- Closes the wiring room at the back of a servo motor and carries its encoder.
- Datum: joint face on the rear housing, rearward positive; angles from one flat of the octagonal body.
- Housing: about 128.3 mm across flats at the joint. Bore 118 H8, 6.8 deep, with a lead-in over the first 1.2 mm. A window for wires breaks the bore's wall from 4.8 mm down. Four M4 threads on a 126 circle at 67.5°, 157.5° and so on.
- Encoder: an 89 mm flange with a spigot 59.95 across and 3 long. Four M4 screws on a 92 circle at 59°, 149° and so on enter 7 mm. It is taken off in service.
- Wires fill the room below and pass through the middle to the encoder.
- Both joints must keep out coolant spray, IP65.
- Yearly need: 30,000.

Two centred, sealed joints back to back call for a stiff plate with turned fits, so it is die-cast in A380 and turned on both sides.

A spigot of 117.95 mm, 6.5 mm long, centres it in the housing. The spigot's O-ring groove runs from 1.5 to 4.2 mm below the joint. That strip lies past the lead-in and short of the wire window, so the ring meets unbroken bore, and the plate sits metal on metal.

The plate is 7 mm thick with a 1.5 mm pad for the encoder. From inside it is hollowed to 4 mm above the joint, which gives the wires room and leaves 3 mm of wall, or 4.5 mm under the pad.

The encoder's threads need more depth than that, so four bosses hang down to −4. The drilled holes end near −1.9 and stay blind, so no water follows the screws. A face groove of 78 mm mean diameter lies between the 60 mm bore and those screws.

CAD program (build123d, mm):

```python
"""Rear plate."""

import math
from functools import cache
from build123d import *

FRAME = 130  # a radius well outside the plate, for the cut that turns the joint face
CORNER_R = 1.5
SCREW_PCD = 126
PLATE_SCREW_ANGLE = 67.5
CHAMFER = 0.5
STOCK = 0.5  # on machined faces
INNER_DRAFT = 2.2
BOSS_DRAFT = 3.5
ROOT_R = 1.2
SPIGOT_D = 118
SPIGOT_H = 6.5
SPIGOT_PLAY = 0.05
PLATE_AF, PLATE_T, PAD_H, PAD_MARGIN = 128.4, 7, 1.5, 1.2
PLATE_SEAM, PLATE_STEP = 3.5, 0.25
PLATE_HEAD_HOLE, PLATE_HEAD_SEAT = 7.5, 3
PLATE_CEILING, PLATE_BOSS_D, PLATE_BOSS_H, PLATE_BORE = 4, 9, 4, 60
GROOVE_W = 2.7
GROOVE_DEPTH = 1.5
GROOVE_D = 78
SPIGOT_LAND = 1.5
BASE_W = 89
LUG_REACH = 49.5
NOTCH_FLOOR = 42
NOTCH_W = 12.6
LUG_PCD, LUG_ANGLE = 92, 14  # the encoder's four screws each stand this angle past a diagonal
ENCODER_THREAD = (4, 0.7, 8.2, 9.8)
DRILL_POINT = 140


def polar(radius, angle):
    return (radius * math.cos(math.radians(angle)), radius * math.sin(math.radians(angle)))


def circle_of(diameter, count, first):
    return [polar(diameter / 2, first + 360 * k / count) for k in range(count)]


def slope(angle):
    return math.tan(math.radians(angle))


PLATE_POINTS = circle_of(SCREW_PCD, 4, PLATE_SCREW_ANGLE)
ENCODER_POINTS = circle_of(LUG_PCD, 4, 45 + LUG_ANGLE)


def level(z):
    return Plane.XY.offset(z)


def half_section(points):
    """A closed outline of (radius, z), to be revolved."""
    with BuildSketch(Plane.XZ) as section:
        Polygon(*points, align=None)
    return section.sketch


def octagon(across, radius, z=0):
    with BuildSketch(level(z)) as outline:
        RegularPolygon(across / 2, 8, major_radius=False, rotation=22.5)
        fillet(outline.vertices(), radius)
    return outline.sketch


def encoder_outline(z, margin=0):
    """The encoder's flange: a square whose cut corners are notched between two lugs."""
    with BuildSketch(level(z)) as outline:
        Rectangle(BASE_W + 2 * margin, BASE_W + 2 * margin)
        Rectangle(2 * (LUG_REACH + margin), 2 * (LUG_REACH + margin), rotation=45, mode=Mode.INTERSECT)
        with PolarLocations(NOTCH_FLOOR + margin, 4, start_angle=45):
            Rectangle(NOTCH_W, NOTCH_W - 2 * margin, align=(Align.MIN, Align.CENTER), mode=Mode.SUBTRACT)
        fillet(outline.vertices(), 2.5)
    return outline.sketch


def peg(diameter, start, end, draft):
    """A cone from z = start, where it has that diameter, to z = end; it narrows by the draft."""
    narrow = diameter / 2 - abs(end - start) * slope(draft)
    with BuildPart() as cone:
        revolve(half_section([(0, start), (diameter / 2, start), (narrow, end), (0, end)]), Axis.Z)
    return cone.part


def stepped_hole(*steps, mouth=0.3):
    """A hole down from z = 0 through steps of (diameter, depth), with a chamfered mouth."""
    points, top = [(0, 0), (steps[0][0] / 2 + mouth, 0)], mouth
    for diameter, depth in steps:
        points += [(diameter / 2, -top), (diameter / 2, -depth)]
        top = depth
    with BuildPart() as hole:
        revolve(half_section([*dict.fromkeys(points), (0, -top)]), Axis.Z)
    return hole.part


def tapped_hole(thread, pitch, length, depth):
    """A blind thread down from z = 0, with the drill's run-out and point."""
    core = (thread - pitch) / 2
    with BuildPart() as hole:
        add(stepped_hole((thread, length), mouth=0.2))
        revolve(half_section([(0, 0), (core, 0), (core, -depth), (0, -depth - core / slope(DRILL_POINT / 2))]), Axis.Z)
    return hole.part


def oring_groove(z):
    inner, outer = (GROOVE_D - GROOVE_W) / 2, (GROOVE_D + GROOVE_W) / 2
    return half_section([(inner, z), (outer, z), (outer, z - GROOVE_DEPTH), (inner, z - GROOVE_DEPTH)])


def edges_at(part, z):
    return part.edges().filter_by(lambda edge: abs((edge @ 0).Z - z) + abs((edge @ 0.5).Z - z) < 1e-4)


PAD_TOP = PLATE_T + PAD_H
SPIGOT_R = (SPIGOT_D - SPIGOT_PLAY) / 2
PLATE_SPIGOT = [(SPIGOT_R - 0.4, -SPIGOT_H), (SPIGOT_R, -SPIGOT_H + 0.4), (SPIGOT_R, 0)]
SPIGOT_GROOVE_D = SPIGOT_D - 2 * GROOVE_DEPTH
PLATE_BORE_PROFILE = [(PLATE_BORE / 2 + CHAMFER, PAD_TOP), (PLATE_BORE / 2, PAD_TOP - CHAMFER), (PLATE_BORE / 2, 0)]


@cache
def plate_casting():
    with BuildPart() as pocket:
        add(peg(SPIGOT_D - 7, -SPIGOT_H - STOCK, PLATE_CEILING, BOSS_DRAFT))
        with Locations(*ENCODER_POINTS):
            add(peg(PLATE_BOSS_D + 1, PLATE_CEILING, -PLATE_BOSS_H, BOSS_DRAFT), mode=Mode.SUBTRACT)
        fillet(edges_at(pocket, PLATE_CEILING), ROOT_R)
    with BuildPart() as casting:
        extrude(octagon(PLATE_AF, CORNER_R, -STOCK), amount=PLATE_SEAM + STOCK, taper=INNER_DRAFT)
        extrude(octagon(PLATE_AF - 2 * PLATE_STEP, CORNER_R, -STOCK), amount=PLATE_T + STOCK, taper=INNER_DRAFT)
        fillet(edges_at(casting, PLATE_T), 0.8)
        extrude(encoder_outline(PLATE_T, PAD_MARGIN), amount=PAD_H + STOCK, taper=5)
        fillet(casting.faces().filter_by_position(Axis.Z, PLATE_T - 0.01, PLATE_T + 0.01)[0].inner_wires().edges(), 0.6)
        add(peg(SPIGOT_D + 3 * STOCK, -STOCK, -SPIGOT_H - STOCK, BOSS_DRAFT))
        add(pocket.part, mode=Mode.SUBTRACT)
        with Locations(*ENCODER_POINTS):
            add(peg(PLATE_BOSS_D + 1, PLATE_CEILING, -PLATE_BOSS_H, BOSS_DRAFT))
            add(peg(3.1, PAD_TOP + STOCK, PAD_TOP - 5, 4.2), mode=Mode.SUBTRACT)
        add(peg(PLATE_BORE - 2 * STOCK, PAD_TOP + STOCK, PLATE_CEILING, 5), mode=Mode.SUBTRACT)
        with Locations(*PLATE_POINTS):
            add(peg(PLATE_HEAD_HOLE - 2 * STOCK, PLATE_T, PLATE_HEAD_SEAT + STOCK, 5), mode=Mode.SUBTRACT)
    return casting.part


with BuildPart() as plate:
    add(plate_casting())
    split(bisect_by=level(PAD_TOP), keep=Keep.BOTTOM)
    revolve(half_section([(0, -2 * SPIGOT_H), (0, -SPIGOT_H), *PLATE_SPIGOT, (FRAME, 0), (FRAME, -2 * SPIGOT_H)]), Axis.Z, mode=Mode.SUBTRACT)
    with BuildSketch(level(-SPIGOT_LAND)):
        Circle(SPIGOT_D / 2)
        Circle(SPIGOT_GROOVE_D / 2, mode=Mode.SUBTRACT)
    extrude(amount=-GROOVE_W, mode=Mode.SUBTRACT)
    revolve(half_section([(0, PAD_TOP), *PLATE_BORE_PROFILE, (0, 0)]), Axis.Z, mode=Mode.SUBTRACT)
    revolve(oring_groove(PAD_TOP), Axis.Z, mode=Mode.SUBTRACT)
    with Locations(*[(*point, PAD_TOP) for point in ENCODER_POINTS]):
        add(tapped_hole(*ENCODER_THREAD), mode=Mode.SUBTRACT)
    with Locations(*[(*point, PLATE_T) for point in PLATE_POINTS]):
        CounterBoreHole(4.5 / 2, PLATE_HEAD_HOLE / 2, PLATE_T - PLATE_HEAD_SEAT, depth=PLATE_T)

result = plate.part
```
